If a welding robot's control fails, its turret must be caught just past half a turn. This part hangs under the turret and pushes a sliding dog on the base into an energy absorber.

- Datum: the turret's axis and the underside of its deck.
- Fixing: four M12 threads, 22 deep, in a line square to the radius at 280 mm, at 60 and 100 to each side.
- The dog's top is 45 below the deck, and the dog spans radii of 270 to 330. At 181 degrees, with the part's middle 5 mm past the rear line, the dog's near face must stand 30 mm past that line. The same holds the other way round.
- Force on the dog: 143 kN, from either side. The absorber folds at 120, and the dog's friction adds 23.
- The part passes over two lugs. Anything deeper than 70 must stay inside a radius of 312 and above a depth of 77.

The dog's position gives the striking stem its width: 30 − 5 = 25 mm to each side, so 50. It hangs 76 deep, which overlaps the dog by 31 and still clears the lugs.

The force acts about 60 below the deck, or 35.5 below the 25 mm bar that carries the stem. With 60 mm plate the stem sees 143,000 × 35.5 / (60 × 50² / 6) = 203 MPa. S355 yields at 335 in this thickness, 1.65 times that.

The bar is 250 long, so the outer screws get a long lever against tipping. In shear each of the four takes 36 kN. Radii of 16 lead the stem into the bar, where the bending is highest.

The outline is the same through the whole thickness, so it is flame-cut from plate in one pass. Only the four holes of 13.5 are drilled. Then the edges are tumbled and the piece is coated.

The model, in FreeCAD:

```python
"""Striker. The deck's underside is y = 0, and the part hangs toward -y. z runs along the radius: the plate's middle, z = 30, is 280 from the turret's axis."""

import FreeCAD as App
import Part
from FreeCAD import Vector

CLEARANCE = {3: 3.4, 4: 4.5, 5: 5.5, 6: 6.6, 8: 9, 10: 11, 12: 13.5, 16: 17.5}

STRIKER_THICK = 60
STRIKER_BAR = (125, 25)
STRIKER_STEM = (25, 76)
STRIKER_SCREWS = (-100, -60, 60, 100)


def upright_edges(shape, x, y):
    """The edges along z at (-x, y) and (x, y)."""
    middles = [Vector(side * x, y, STRIKER_THICK / 2) for side in (-1, 1)]
    return [e for e in shape.Edges if any(e.CenterOfMass.distanceToPoint(m) < 1e-3 for m in middles)]


(a, b), (c, d) = STRIKER_BAR, STRIKER_STEM

corners = [(a, 0), (-a, 0), (-a, -b), (-c, -b), (-c, -d), (c, -d), (c, -b), (a, -b), (a, 0)]
profile = Part.Face(Part.makePolygon([Vector(x, y, 0) for x, y in corners]))
plate = profile.extrude(Vector(0, 0, STRIKER_THICK))

for x, y, radius in [(a, -b, 5), (c, -b, 16), (c, -d, 4)]:
    plate = plate.makeFillet(radius, upright_edges(plate, x, y))

STRIKER_BORES = [
    Part.makeCylinder(CLEARANCE[12] / 2, b + 2, Vector(x, -b - 1, STRIKER_THICK / 2), Vector(0, 1, 0))
    for x in STRIKER_SCREWS
]

result = plate.cut(STRIKER_BORES)
Part.show(result)
```
